The former of a transformer coil is moulded in two halves that meet in the middle. An earthed steel core lies inside it, and enamelled wire is wound on the outside. Something has to cover the joint before the first layer goes on.

- The former's tube is 55.2 x 61.2 outside at its ends, with corners of 2.5 radius. It tapers by about 0.5 mm a side toward the joint.
- Its cheeks stand 124.6 apart, and a fillet of 0.8 radius runs round the foot of each.
- The cheeks rise 17 mm above the tube. The windings take 13.5 of that, and other insulation 1.
- The winding has up to 167 V between its ends and may run at the temperature of insulation class F, 155 °C.
- The finished coil is impregnated with varnish.
- Quantity: 6,000 a year.

What matters is an unbroken layer across the joint, where a gap would otherwise lead from the wire to the earthed core. Aramid paper withstands 155 °C and soaks up varnish, and it goes on at the winding machine, just before the wire.

Two turns make 0.5 mm. The second turn covers the first one's edge, so no seam goes right through. Of the 2.5 mm free under the cheeks' rims, this takes a fifth.

The paper is 123 mm wide, 0.8 short of each cheek. Its edges therefore end where the fillets begin, and don't ride up on them and lift the first turns of wire.

It follows the tube's outline, with corners of 2.5 radius inside and 3 outside, and spans the shallow waist at the joint. Varnish then bonds paper, former and winding together.

The model, in CadQuery:

```python
"""Coil liner. Aramid paper, wound over the joint of the bobbin's halves."""

import cadquery as cq

ROOT_R = 0.8
LIMB = 50
STACK = 56
WINDOW_L = 130
BOBBIN_L = WINDOW_L - 0.4
CHEEK_T = 2.5
FORMER = 2.6
FORMER_R = 2.5
COIL_L = BOBBIN_L - 2 * CHEEK_T
PAPER = 0.5
OVER_LINER = PAPER


def round_limb(build):
    """The outline of a coil that has this build on its bobbin."""
    return (
        cq.Sketch()
        .rect(LIMB + 2 * (FORMER + build), STACK + 2 * (FORMER + build))
        .vertices()
        .fillet(FORMER_R + build)
        .reset()
    )


inner = 0
outer = OVER_LINER
length = COIL_L - 2 * ROOT_R

layer = cq.Workplane("XY").placeSketch(round_limb(outer)).extrude(length)
bore = cq.Workplane("XY").placeSketch(round_limb(inner)).extrude(length)

result = layer.cut(bore)
```
